- Holds the outer rings of two wheel bearings apart inside their housing; 80 a year.
- Housing bore: 52.01. The rings' facing ends are 53 apart and flat between diameters 44 and 50.8.
- Inside it turns a loose sleeve, 31 outside, 25.2 bore and 53 long, that parts the inner rings.
- At assembly, bearings and sleeve go in first. The axle is pushed through last, and its tip is 24 across. The sleeve can't be seen or held by then.
- Side load through the rings: 240 N.
- Greased and sealed space, no dirt.

Setting the distance is easy; the harder task is the hidden sleeve, which would drop and block the axle. With a 24 mm tip and a 25.2 mm bore, the sleeve should sit within 0.6 mm of the axis.

So the spacer has a land in the middle, 8 mm long with a 31.8 mm bore. It lets the sleeve drop 0.4 mm. The spacer itself, 51.8 mm outside, can drop 0.1 mm in the housing. Together that is 0.5 mm, and the axle finds its way. Once it is in, the sleeve turns clear of the land.

Towards both ends the bore opens to 46 mm, so only the outer rings are touched. The end faces have about 290 mm², so 240 N gives less than 1 MPa and aluminium is ample. It is turned from 6061 bar and bored from both ends. Being symmetrical, it can't go in the wrong way round.

CAD program (CadQuery, mm):

```python
"""Housing spacer. Its land keeps the bearing spacer on the axis until the axle is in."""

import cadquery as cq

LEAD = 0.5
BEARING_D = 52
BEARING_W = 15
INNER_SEAT = 47
OUTER_SEAT = 115
HOUSING_SPACER_BORE = 46
SPACER_LAND = (31.8, 8)
SPACER_L = OUTER_SEAT - INNER_SEAT - BEARING_W

HOUSING_SPACER_D, LAND_START = BEARING_D - 0.2, (SPACER_L - SPACER_LAND[1]) / 2
SPACER_MOUTH = [
    (HOUSING_SPACER_BORE / 2 + LEAD, 0),
    (HOUSING_SPACER_BORE / 2, LEAD),
    (HOUSING_SPACER_BORE / 2, LAND_START),
    (SPACER_LAND[0] / 2 + 1, LAND_START),
    (SPACER_LAND[0] / 2, LAND_START + 1),
]

half = [(HOUSING_SPACER_D / 2, LEAD), (HOUSING_SPACER_D / 2 - LEAD, 0), *SPACER_MOUTH]
spacer = (
    cq.Workplane("XZ")
    .polyline([*half, *[(r, SPACER_L - z) for r, z in reversed(half)]])
    .close()
    .revolve(360, (0, 0, 0), (0, 1, 0))
)

result = spacer
```
